This is the access cover on one flank of a drone's body, over the plugs of its electronics. A fitter opens it with one hex key.

The datum is the M3 insert in the body. The cover sits in a recess 4 mm deep with these corners (forward, up): (78, 16), (72, -19), (2, -21), (-14, 16), each with radius 7. They hold at its floor; its sides flare outward by 3 degrees. The opening inside it has corners at (70, 10), (66.5, -13.5), (12, -14.5) and (12, 10), each with radius 4. A rain weir 1.2 thick stands 1.5 high round that opening. The body's skin is flat to about 6 above the datum, then rounds inward on a radius of 24, and the cover must continue it. Expect steady rain. Quantity: 150 a year.

The outer face follows a curved skin and the volume is only 150 a year, so I sinter the hatch in PA12 with its outside up, and paint it. A mould wouldn't pay for one small cover.

The outline stands 0.3 inside the recess all round at the floor, and the recess's flare opens the joint to 0.5 at the skin. The hatch is 4 thick on the flat flank and thins to between 1.8 and 2.6 along the top, where the skin curves in. A pocket 1.8 deep in its back fits over the weir with 0.3 to spare in height and round the outside. Water that creeps through the joint meets the weir and runs round the opening.

One M3 screw holds it. Its head sits in a groove 2 deep, 7 wide and 16 high, which leaves 2 of nylon under the head. The groove gives no hold to pull the hatch off: its sides are straight, and it is too narrow for a fingertip. So a second hole, tapped M3 right through, lies 7 forward of the screw and level with it. That is outside the weir, and leaves 2 of nylon between the thread and both the groove and the weir's pocket. The hole is sintered at 2.5 and tapped after painting. The M3 x 6 screw, put in there by four turns, leaves its head standing 4 off the face to pull by. If the hatch sticks, the screw is first turned home: it pushes on the recess's floor and lifts the hatch by 2. The recess keeps the hatch from turning round the screw, and its own stiffness keeps the front end in.

The part in FreeCAD (millimetres):

```python
"""Hatch, in the drone's own axes: X to the right as seen from ahead of the nose, Y aft, Z up. The brief's datum, the mouth of the insert, is at (-64, -26, 372)."""

import FreeCAD as App
import Part
from FreeCAD import Vector
from math import radians, sin, tan

LEFT = Vector(-1, 0, 0)
CLEAR = {2: 2.4, 2.5: 2.9, 3: 3.4, 4: 4.5, 5: 5.5}

HALF = 68
CORNER = 24
DRAFT = tan(radians(0.75))  # the shell is moulded in two halves that draw sideways
TAIL_Y = 160
BODY_ROWS = [(-120, HALF, 244.5, 400.5), (-80, HALF, 243, 403), (-40, HALF, 240.3, 404), (0, HALF, 237.5, 404),
             (40, HALF, 234.7, 402), (80, HALF, 232, 398.5), (120, HALF, 231.5, 394), (TAIL_Y, HALF, 233, 388)]
HATCH = [(-104, 388), (-98, 353), (-28, 351), (-12, 388)]  # (y, z), on the left side only
HATCH_BACK = 64
WEIR_H = 1.5
WEIR_T = 1.2
HATCH_WAY = [(-96, 382, 4), (-92.5, 358.5, 4), (-38, 357.5, 4), (-38, 382, 4)]
HATCH_SCREW = Vector(-66, -26, 372)
HATCH_PULL = Vector(-HALF, -33, 372)  # the same screw goes in here to pull the hatch off


def drill(place, d, depth, start=0):
    return Part.makeCylinder(d / 2, depth - start, place - LEFT * start, Vector(1, 0, 0))


def outline(points, grow=0):
    """A wire through corners (x, y, z) or (x, y, z, radius). One with all its corners rounded can be grown or shrunk."""
    corners = [Vector(*p[:3]) for p in points]
    arcs = []
    for i, p in enumerate(points):
        corner = corners[i]
        if len(p) < 4:
            arcs.append((corner,))
            continue
        r = p[3]
        back = (corners[i - 1] - corner).normalize()
        ahead = (corners[(i + 1) % len(corners)] - corner).normalize()
        inward = (back + ahead).normalize()
        half_angle = back.getAngle(ahead) / 2
        centre = corner + inward * (r / sin(half_angle))
        reach = r / tan(half_angle)
        scale = (r + grow) / r
        arcs.append((centre + (corner + back * reach - centre) * scale,
                     centre - inward * (r + grow),
                     centre + (corner + ahead * reach - centre) * scale))
    edges = []
    for i, arc in enumerate(arcs):
        if len(arc) == 3:
            edges.append(Part.Arc(*arc).toShape())
        edges.append(Part.LineSegment(arc[-1], arcs[(i + 1) % len(arcs)][0]).toShape())
    return Part.Wire(edges)


def station(y, half, low, high):
    """The skin's section. Roof and belly fall away from the middle by the mould's draft."""
    flank = [(half, y, low + DRAFT * half, CORNER), (half, y, high - DRAFT * half, CORNER)]
    return outline([(0, y, low), *flank, (0, y, high), *[(-u, v, w, r) for u, v, w, r in flank[::-1]]])


def skin():
    return Part.makeLoft([station(*row) for row in BODY_ROWS], True, False, False, 8)


def hatch_way(grow, x):
    return Part.Face(outline([(x, *p) for p in HATCH_WAY], grow))


def hatch_shape(inset, x):
    return Part.Face(outline([(x, y, z, 7) for y, z in HATCH], -inset))


def slot(centre, length, width):
    """A slot that stands upright on the left side."""
    r = width / 2
    h = length / 2 - r
    a, b = centre + Vector(0, -r, -h), centre + Vector(0, r, -h)
    c, d = centre + Vector(0, r, h), centre + Vector(0, -r, h)
    return Part.Face(Part.Wire([
        Part.Arc(a, centre - Vector(0, 0, h + r), b).toShape(),
        Part.LineSegment(b, c).toShape(),
        Part.Arc(c, centre + Vector(0, 0, h + r), d).toShape(),
        Part.LineSegment(d, a).toShape(),
    ]))


hatch = hatch_shape(0.3, -HATCH_BACK).extrude(LEFT * 5)
hatch = hatch.common(skin())
hatch = hatch.cut(hatch_way(WEIR_T + 0.3, -HATCH_BACK).extrude(LEFT * (WEIR_H + 0.3)))
hatch = hatch.cut(slot(HATCH_SCREW + Vector(0, 0, 2), 16, 7).extrude(LEFT * 3))  # groove for the screw's head
hatch = hatch.cut(drill(HATCH_SCREW, CLEAR[3], 3))
hatch = hatch.cut(drill(HATCH_PULL, 2.5, 5, -1))  # right through, tapped M3 after painting

result = hatch
Part.show(result)
```
